- Job: close the rear end of a gearbox barrel. Fitters take it off to reach a locknut on the shaft inside.
- Barrel: M90×2 thread, 29 mm long; flat end face 124 mm across, with an O-ring in a face groove of 99.5 mm mean diameter and 2.15 mm width.
- Shaft: its end stays at least 59 mm inside the barrel's face.
- Room behind the face: 20 mm.
- Oil inside, tested at 0.2 bar; coolant mist outside.
- Quantity: 150 a year.

At 0.2 bar the oil pushes with only about 160 N, so handling and sealing decide the shape. A single screwed cap avoids a ring of small screws each time the locknut has to be reached.

It is turned from C45 bar and blackened against the mist. The flange is 108 mm across and covers the O-ring, whose groove ends at 101.7 mm. It stands 15 mm out of the barrel and is tightened with a strap wrench, so it needs no holes that could leak.

The thread part is 16 mm long. A 4 mm relief behind the flange lets the cap screw down until its face meets the barrel. Inside, a 76 mm bore leaves a floor of 6 mm and takes 0.9 kg out of the piece. A shallow groove runs round the rim.

The cap fits in the 20 mm behind the face but can't be taken off there: its thread part has to come out 16 mm, which brings its back 16 + 15 = 31 mm from the barrel. A shorter cap would not cure this, because the locknut's socket has to reach more than 59 mm in. No shape of cap gets round that, so the lead engineer has to choose before it is made: either the gearbox comes off its machine for this job, or about 120 mm is cleared behind the barrel for the socket and its ratchet.

CAD program (CadQuery, mm):

```python
"""Rear cap."""

import cadquery as cq

BARREL_D = 124
CAP_THREAD = 90
CAP_D = 108
CAP_H = 15
CAP_GROOVE = (104, 8, 3)
CAP_L = 16
CAP_BORE = 76
CAP_FLOOR = 9
CAP_RELIEF = (87, 4)
CAP_OUT = [(CAP_THREAD - 3, -CAP_L), (CAP_THREAD, 1.5 - CAP_L), (CAP_THREAD, 0), (CAP_D, 0), (CAP_D, CAP_H - 1), (CAP_D - 2, CAP_H)]


def section(outside, inside):
    """Half section of a turned piece from (diameter, z) points."""
    return cq.Workplane("XZ").polyline([(d / 2, z) for d, z in [*outside, *inside[::-1]]]).close()


def band(inner, outer, z, width):
    return cq.Workplane("XY", origin=(0, 0, z)).circle(outer / 2).circle(inner / 2).extrude(width)


cap = (
    section(CAP_OUT, [(CAP_BORE, -CAP_L), (CAP_BORE, CAP_FLOOR), (0, CAP_FLOOR), (0, CAP_H)])
    .revolve(360, (0, 0, 0), (0, 1, 0))
    .cut(band(CAP_GROOVE[0], BARREL_D, *CAP_GROOVE[1:]))
    .cut(band(CAP_RELIEF[0], CAP_THREAD, -CAP_RELIEF[1], CAP_RELIEF[1]))
)

result = cap
```
